- Bumper round the nose of a 12 kg robotic mower: touches obstacles first, lets grass in to the blades, keeps feet out.
- Datum: lawn under the middle of the rear axle; z up, nose toward −y.
- Hangs on four rubber posts, 10 mm thick, tops at z 125, tapped M4 x 5 deep, at (±166, −170) and (±70, −405). Together they give 4 mm at 30 N.
- Carries an upright M8 x 20 magnet barrel at (0, −407), lower face at z 125.5.
- Body shell above: edge at z 130, half width 189, nose at y −431.
- Frame inside: half width 180, front y −420, corner radius 98, top z 124. It may prop the skirt against a push from above.
- Wheels behind: radius 110 about y 0, z 110, from x 137 to 179.
- Blades: circle of radius 110 about (0, −200), at z 30 to 80 as set; a shield of their own reaches 6 mm below them.
- Grass 75 mm tall must enter over 200 mm of the front.
- Hits at 0.46 m/s; sun and rain. 100,000 a year.

The skirt must be hit before anything else, so it reaches x ±200 and y −451, 11 and 20 mm beyond the shell. A blow brings ½ x 12 x 0.46² = 1.3 J, which suits tough PP, injection moulded with a 3.5 mm wall. The grade must be UV-stabilised, or the sun makes it brittle.

The front is open up to z 77 over 217 mm. Nine teeth at 24.3 mm pitch stand in that opening: grass bends through the gaps of about 22 mm, a shoe does not. But the teeth end 59 mm above the lawn, so a flat toe can slip under them. The skirt alone does not keep it out: the blades turn 140 mm further back, and their shield must stop it. With the blades set at 80 mm it cannot: its edge is then at z 74, 15 mm above the tips of the teeth, so a toe 59 mm high slips under both and meets the blades if it lifts by 21 mm. That risk is open, and the mower must pass its foot test at that height too before it is sold. Each tooth deepens from 2 mm at its tip to 20 mm at its root and runs on up the inside of the wall, so it is not a loose finger. Fine ribs line the wall above.

A turned-in flange at the top widens into tabs over the four posts and the magnet. The post seats are 4 mm thick, which leaves an M4 x 8 screw 4 mm of thread. The flange's underside lies 1.5 mm above the frame, so a push from above is soon propped. For that the flange must reach over the frame. With its inner edge 10 mm inside the shell's, it would lap the frame by only 1 mm along the flanks and pass up to 6 mm outside it round the front corners, and a foot on a corner would not be propped. So its opening is 174 mm in half width, with corners of 110 mm radius: the flange laps the frame by 6 mm along the flanks and by up to 9 mm round the corners. Between the three front tabs, which stand 50 mm apart, it ends 1 mm short of the frame, and the tabs prop it. The ends slope to stay clear of the wheels.

CAD program (CadQuery, mm):

```python
"""Skirt."""

import math
import cadquery as cq

SKIN = 3.5
DRAFT = 1
M4_CLEAR = 4.4
NOSE_Y = -451
HALF_WIDTH = 200
SEAM_Z, SEAM_HALF, SEAM_NOSE = 130, 189, -431
SKIRT_BOTTOM, SKIRT_CREASE, SKIRT_TOP = 58, 86, SEAM_Z - 1
SKIRT_END = ((-106, 50), (-113, 99), (-129, 100), (-131, 140))
FLANGE_EDGE = ((174, -421, 110), (174, -60, 1))  # x, y, corner radius; the flange laps the frame at flanks and corners
BOW_HALF, BOW = 104, 5.5  # the front is an arc of this half chord and height
COMB_TEETH, COMB_PITCH, COMB_Z, COMB_RIB_TOP, RIBS_A_TOOTH = 9, 24.3, 77, 98, 5
BUFFERS = ((166, -170), (-166, -170), (70, -405), (-70, -405))
BUFFER_D = 10
BUFFER_SEAT = 4
BUMP_SENSOR, BUMP_MAGNET, BUMP_PILOT = (0, -407), (8, 20), 6.9  # the magnet's M8 barrel forms its own thread


def lean(height, draft=DRAFT):
    return abs(height) * math.tan(math.radians(draft))


def post(d, z0, z1, spots, draft=DRAFT):
    """Round bosses or holes, d across at z0, that narrow by the draft on their way to z1."""
    cone = cq.Solid.makeCone(
        d / 2, d / 2 - lean(z1 - z0, draft), abs(z1 - z0), dir=cq.Vector(0, 0, z1 - z0)
    )
    return cq.Workplane("XY", origin=(0, 0, z0)).pushPoints(spots).eachpoint(cone)


def hole(d, z0, z1, spots):
    return cq.Workplane("XY", origin=(0, 0, z0)).pushPoints(spots).circle(d / 2).extrude(z1 - z0)


def both_sides(curves, over):
    """A closed outline from the Bezier curves of its +x side and the control point of the curve that crosses the middle."""
    def flipped(point):
        return (-point[0], point[1], point[2])

    first, last = curves[0][0], curves[-1][-1]
    every = [
        *curves,
        [last, over, flipped(last)],
        *([flipped(p) for p in curve[::-1]] for curve in curves[::-1]),
        [flipped(first), first],
    ]
    edges = []
    for curve in every:
        points = [cq.Vector(*p) for p in curve]
        edges.append(cq.Edge.makeLine(*points) if len(points) == 2 else cq.Edge.makeBezier(points))
    return cq.Wire.assembleEdges(edges)


def waterline(half, nose, rear, z, pad=0, rise=0):
    """One line round the nose: straight flanks, full corners and a bowed front. Its rear may stand higher by pad, its front by rise."""
    corner = (
        (half, nose + 104, z),
        (half, nose + 48, z - rise / 4),
        (165, nose + 12, z - rise / 2),
        (BOW_HALF, nose + BOW, z + rise),
    )
    flank = [(half, rear, z + pad), (half, -180, z + pad), (half, -198, z), corner[0]]
    return both_sides([*zip(flank, flank[1:]), corner], (0, nose - BOW, z + rise))


def skirt_body(inset):
    return cq.Solid.makeLoft([
        waterline(HALF_WIDTH - inset, NOSE_Y + 1 + inset, -90, SKIRT_BOTTOM - inset),
        waterline(HALF_WIDTH - 1 - inset, NOSE_Y + 3 + inset, -90, SKIRT_CREASE - inset / 4, 14, 22),
        waterline(SEAM_HALF + 0.5 - inset * 0.8, SEAM_NOSE - 0.5 + inset * 0.5, -90, SKIRT_TOP - inset),
    ], True)


def behind_skirt():
    points = [*SKIRT_END, (-40, SKIRT_END[-1][1]), (-40, SKIRT_END[0][1])]
    return cq.Workplane("YZ").polyline(points).close().extrude(HALF_WIDTH + 60, both=True)


def comb_notch(front=NOSE_Y - 10):
    half = COMB_PITCH * (COMB_TEETH + 1) / 2
    return (
        cq.Workplane("XZ", origin=(0, front, 0))
        .polyline([
            (-half - 7, SKIRT_BOTTOM - 9),
            (half + 7, SKIRT_BOTTOM - 9),
            (half - 13, COMB_Z),
            (13 - half, COMB_Z),
        ])
        .close()
        .extrude(front + 420)
    )


def flange_opening():
    (half, front, front_radius), (_, rear, rear_radius) = FLANGE_EDGE
    opening = (
        cq.Workplane("XY", origin=(0, (front + rear) / 2, SKIRT_TOP))
        .box(2 * half, rear - front, 10)
        .edges("|Z and <Y").fillet(front_radius)
        .edges("|Z and >Y").fillet(rear_radius)
    )
    for x, y in (*BUFFERS, BUMP_SENSOR):  # tabs stay for the rubber posts and the magnet
        side = abs(x) > BOW_HALF
        back = 20 - (BUFFER_D / 2 + 1.5 if x else BUMP_MAGNET[0] + 0.5)
        size, middle = ((40, 20), (x + math.copysign(back, x), y)) if side else ((20, 40), (x, y - back))
        tab = cq.Workplane("XY", origin=(*middle, SKIRT_TOP)).box(*size, 12).edges("|Z").fillet(6)
        opening = opening.cut(tab)
    return opening


def front_y(x):
    return NOSE_Y + 1 + BOW * (x / BOW_HALF) ** 2


def make_skirt():
    def section(x, y0, y1, z, width):
        return cq.Wire.makePolygon(
            [cq.Vector(x + s * width / 2, front_y(x) + y, z) for s, y in ((-1, y0), (1, y0), (1, y1), (-1, y1))],
            close=True,
        )

    barrel, under = BUMP_MAGNET[0], SKIRT_TOP - SKIN
    teeth_x = [(k - (COMB_TEETH - 1) / 2) * COMB_PITCH for k in range(COMB_TEETH)]
    reach = (COMB_TEETH - 1) * RIBS_A_TOOTH // 2 + 1
    fine = [
        cq.Solid.makeLoft([section(x, -0.8, 2, COMB_Z, 2.6), section(x, 0.6, 2.6, COMB_RIB_TOP, 2)], True)
        for x in (k * COMB_PITCH / RIBS_A_TOOTH for k in range(-reach, reach + 1))
    ]
    teeth = [
        cq.Solid.makeLoft([section(x, -0.5, 1.5, SKIRT_BOTTOM + 1, 2), section(x, -0.8, 19, COMB_Z, 2.6)], True)
        for x in teeth_x
    ]
    # the teeth run on up the inside of the wall
    within = skirt_body(SKIN / 2)
    webs = [
        cq.Solid.makeLoft([section(x, 2, 19, COMB_Z, 2.6), section(x, 2, 19.5, SKIRT_TOP, 3.6)], True).intersect(within)
        for x in teeth_x
    ]

    return (
        cq.Workplane(obj=skirt_body(0))
        .cut(cq.Workplane(obj=skirt_body(SKIN)))
        .cut(behind_skirt())
        .cut(comb_notch())
        .cut(flange_opening())
        .add([*fine, *teeth, *webs])
        .combine()
        .union(post(BUFFER_D + 1, under + 1, SKIRT_TOP - BUFFER_SEAT, BUFFERS))
        .cut(hole(M4_CLEAR, SKIRT_TOP - BUFFER_SEAT, SKIRT_TOP, BUFFERS))
        .union(post(2 * barrel, SKIRT_TOP - 1, under + 2 * barrel, [BUMP_SENSOR]))
        .cut(hole(BUMP_PILOT, under, SKIRT_TOP, [BUMP_SENSOR]))
        .cut(post(BUMP_PILOT, SKIRT_TOP, under + 2 * barrel, [BUMP_SENSOR], -0.5))
    )


result = make_skirt()
```
